We need the rear wall of a flat, welded vacuum body. It closes an opening 216 mm wide between the edges of two side walls and runs the body's full height of 475 mm. Measured from the lower edge on the centre line, a port flange with a 172 mm spigot passes through it at 360 mm and is welded in.

Outside air presses on the wall with 1 bar while the inside is evacuated. Two ribs will be welded across its outer face later, but don't count on them for strength. The body is baked at 150 °C, and no joint may trap gas on the vacuum side. The spigot's inner end, which supports the valve's gate, is machined after welding. We build 300 bodies a year.

One bar on a 216 mm span decides the thickness. Taken as a strip clamped by the welded walls, 4 mm gives 0.1 × 216² / (2 × 4²) = 146 MPa. At 3 mm it would be 259 MPa, above the yield of 304, which is about 205 MPa. At 150 °C the yield falls to about 150 MPa, so in the bake 4 mm has almost no margin against first yield at its clamped edges. It still holds, because such a strip collapses only at 4 × 150 × 4² / 216² = 0.21 MPa, twice the load. So the panel is 4 mm 304 sheet, which welds well and stands the bake.

It is a plain 216 × 475 mm rectangle with no bends or laps. Its long edges butt against the side walls, so the seam can be welded right through and leaves no pocket of gas.

The port hole is 172.3 mm, 0.15 mm clear all round the spigot. It only has to locate the flange for welding, because the face that supports the gate is cut afterwards. Laser cutting is accurate enough for that and needs no tooling at 300 a year.

CAD program (FreeCAD, mm):

```python
"""Rear panel."""

import FreeCAD as App
import Part
from FreeCAD import Vector

BODY_W = 230
BODY_H = 475
PANEL_T, WEB_T, LIP, WELD_GAP = 4, 5, 2, 0.3  # each side wall is a channel whose lips butt against the panels
ROOM_W = BODY_W - 2 * WEB_T
PANEL_W = ROOM_W - 2 * LIP
BONNET_T = 8
BONNET_BOLT = 8
BODY_Z = BONNET_BOLT + 2 * BONNET_T
TOP_Z = BODY_Z + BODY_H
PORT_Z = TOP_Z - BODY_W / 2
SEAT_D = 172

panel = Part.makeBox(PANEL_W, BODY_H, PANEL_T, Vector(-PANEL_W / 2, 0, 0))
port = Part.makeCylinder((SEAT_D + WELD_GAP) / 2, PANEL_T + 2, Vector(0, PORT_Z - BODY_Z, -1))

result = panel.cut(port)
Part.show(result)
```
